In a motor's optical encoder this part carries the detector board at an exact height over the rear bearing, at up to 100 °C. Measured from the floor of its seat, a 44 mm register 1.2 mm deep, the 0.8 mm board with its 1 mm chip must end 0.25 mm below a glass disc whose underside is at z 7.85; a 13 mm hub turns in the middle, and three screw heads up to z 3.8 stand on a 33 mm circle at 60°, 180° and 300°, on a bearing plate that reaches 19.7 mm from the axis at each screw and 15 mm midway between them. Three M2 screws pass on a 37.6 mm circle from 0°, earth screw heads 5 mm wide stand at (0, 24.4) and (-6.5, 24), the board has 1.6 mm peg holes at (-11.4, ±4.9), six pin tails hang below it at x -17.7, and a ring above has 1.6 mm pegs at (0, ±19.2). The detector must be shifted into line before it is fixed; 100,000 a year.

The height stack gives 7.85 - 0.25 - 1 - 0.8 = 5.8 mm. That size must last at 100 °C, so the part is moulded in PPS with 40% glass, which hardly creeps or swells.

It is a table with 1.6 mm walls, thinned to 1.05 mm in the middle of the flat side. The space under its top is 4.2 mm high and clears the screw heads by 0.4 mm. Three 5 mm posts stand between those heads and carry the M2 screws' clamping straight down to the seat. The middle hole is 15 mm, 1 mm clear of the hub all round.

The outside is 43.7 mm, so the part can move 0.15 mm each way until the detector runs true, and is then bonded. One side is cut flat at y 21.3. This clears the earth screws and gives the gate a place where its scar can't touch the register.

Two small pegs locate the board, and a slot takes the pin tails.

CAD program (OpenSCAD, mm):

```openscad
// Encoder housing. A table over the bearing plate, in the bracket's register; it carries the detector.

$fn = 192;

REGISTER_D = 44;
ENCODER_CIRCLE = 37.6;
M2_CLEAR = 2.4;
HOUSING_H = 5.8;
HOUSING_WALL = 1.6;
HOUSING_HOLE = 15;
HOUSING_FLAT = 21.3;
POST_D = 5;
HOUSING_D = REGISTER_D - 0.3;
DOWEL_D = 1.6;
DOWEL_AT = [[0, 19.2], [0, -19.2]];
DETECTOR_T = 0.8;
DETECTOR_PEG = [-11.4, 4.9];
STACKER_R = 17.7;
STACKER_PINS = 6;
STACKER_PITCH = 1.27;
DRAFT = 1;

under = HOUSING_H - HOUSING_WALL;
eps = 0.01;

function draft(h) = h * tan(DRAFT);

module encoder_screws() {
    for (k = [0:2])
        rotate([0, 0, 120 * k])
            translate([ENCODER_CIRCLE / 2, 0, 0])
                children();
}

// Screw posts, each tied to the wall.
module posts(diameter) {
    encoder_screws()
        hull()
            for (x = [0, (REGISTER_D - ENCODER_CIRCLE) / 2 - 0.9])
                translate([x, 0, -1])
                    cylinder(h = under + 2,
                             r1 = diameter / 2 - draft(1),
                             r2 = diameter / 2 + draft(under + 1));
}

module body() {
    r = HOUSING_D / 2;
    difference() {
        rotate_extrude()
            polygon([
                [0, 0],
                [r - 0.3, 0],
                [r, 0.3],
                [r, 1],
                [r - draft(HOUSING_H - 1), HOUSING_H],
                [0, HOUSING_H]
            ]);
        // clears the earth post's screw, and keeps the gate's scar off the register
        translate([0, HOUSING_FLAT, 0])
            rotate([DRAFT, 0, 0])
                translate([-r, 0, -1])
                    cube([2 * r, 5, HOUSING_H + 2]);
    }
}

module pocket() {
    r = HOUSING_D / 2 - HOUSING_WALL;
    difference() {
        translate([0, 0, -eps])
            cylinder(h = under + eps, r1 = r + draft(eps), r2 = r - draft(under));
        posts(POST_D);
    }
}

module stacker_slot() {
    length = STACKER_PITCH * STACKER_PINS + 1.4;
    hull()
        for (side = [1, -1])
            translate([-STACKER_R, side * (length / 2 - 1)])
                circle(r = 1);
}

difference() {
    body();
    pocket();
    translate([0, 0, -eps])
        cylinder(h = HOUSING_H + 2 * eps, d = HOUSING_HOLE);
    encoder_screws()
        translate([0, 0, -eps])
            cylinder(h = HOUSING_H + 2 * eps, r1 = M2_CLEAR / 2 + 0.1, r2 = M2_CLEAR / 2);
    translate([0, 0, under - eps])
        linear_extrude(HOUSING_WALL + 2 * eps) {
            stacker_slot();
            for (place = DOWEL_AT)
                translate(place)
                    circle(r = DOWEL_D / 2 + 0.1);
        }
}

for (side = [1, -1])
    translate([DETECTOR_PEG[0], side * DETECTOR_PEG[1], HOUSING_H - eps])
        cylinder(h = DETECTOR_T + 0.2 + eps, r1 = DOWEL_D / 2 - 0.1, r2 = DOWEL_D / 2 - 0.15);
```
